A weight bench has barbell posts that slide up and down inside fixed uprights. This part closes the foot of each post and guides it there.

1. The post is steel box tube, 60 x 40 mm outside and 57 x 37 mm inside. It may be drilled near its end.
2. The upright's bore is 66 x 46 mm. The post must slide freely by hand without rattling much.
3. With the post at its highest, the barbell's offset presses the part fore and aft against the upright with up to 280 N.
4. The part must stay on when the post is pulled up, and come off for service.
5. There is 60 mm free below the post's end and 80 mm free inside it.
6. Use is indoors, without lubrication.
7. 40,000 are needed a year.

The part is a slide bearing and a plug in one, so I mould it in PP, which runs dry on steel.

A 3 mm flange of 65.2 x 45.2 mm leaves 0.4 mm a side in the upright. Its flat edge carries 280 N on about 39 x 2 mm, under 4 MPa. The sprue sits in the middle of the flange, which keeps the sliding rim clean.

A hollow shank, 18 mm long with 2.2 mm walls, enters the post with 0.25 mm a side at its root. The even wall avoids sink marks, and a slight taper releases it from the mould.

Two 3.5 mm tapping screws go through the post's wide faces into 2.7 mm pilot holes, 9 mm above the flange. They hold against the pull and can be undone. The flange stands 2.6 mm proud of those faces, which leaves room for low screw heads.

The part in CadQuery (millimetres):

```python
"""Post cap."""

import cadquery as cq

tube_r = 3  # least corner radius of welded box tube
upright_box = (70, 50, 2)
post_box = (60, 40, 1.5)
play = 0.25
slide_play = 0.4
draft, cap_t, cap_wall = 1, 3, 2.2  # mouldings
screw_z, screw_pilot = 9, 2.7  # screws of the bottom cap


def drafted(w, h, r, length, angle):
    """A rounded block that narrows by angle on its way up."""
    base = cq.Sketch().rect(w, h).vertices().fillet(r)
    return cq.Workplane("XY").placeSketch(base).extrude(length, taper=angle)


def cup(box, length, flange, t, over=0):
    """A flange whose hollow shank slips into a box tube."""
    w, h, wall = box
    a, b = (v - 2 * (wall + play) for v in (w, h))
    plate = (
        cq.Workplane("XY")
        .rect(w + over, h + over)
        .extrude(-flange)
        .edges("|Z")
        .fillet(tube_r)
        .faces("<Z")
        .edges()
        .fillet(flange / 3)
    )
    shank = drafted(a, b, 1.5, length, draft / 2)
    hollow = drafted(a - 2 * t, b - 2 * t, 1, length, -draft / 2).faces("<Z").edges().fillet(0.8)
    return plate.union(shank).cut(hollow)


over = upright_box[0] - 2 * upright_box[2] - post_box[0] - 2 * slide_play
screw_holes = cq.Workplane("XZ").center(0, screw_z).circle(screw_pilot / 2).extrude(100, both=True)

result = cup(post_box, 2 * screw_z, cap_t, cap_wall, over).cut(screw_holes)
```
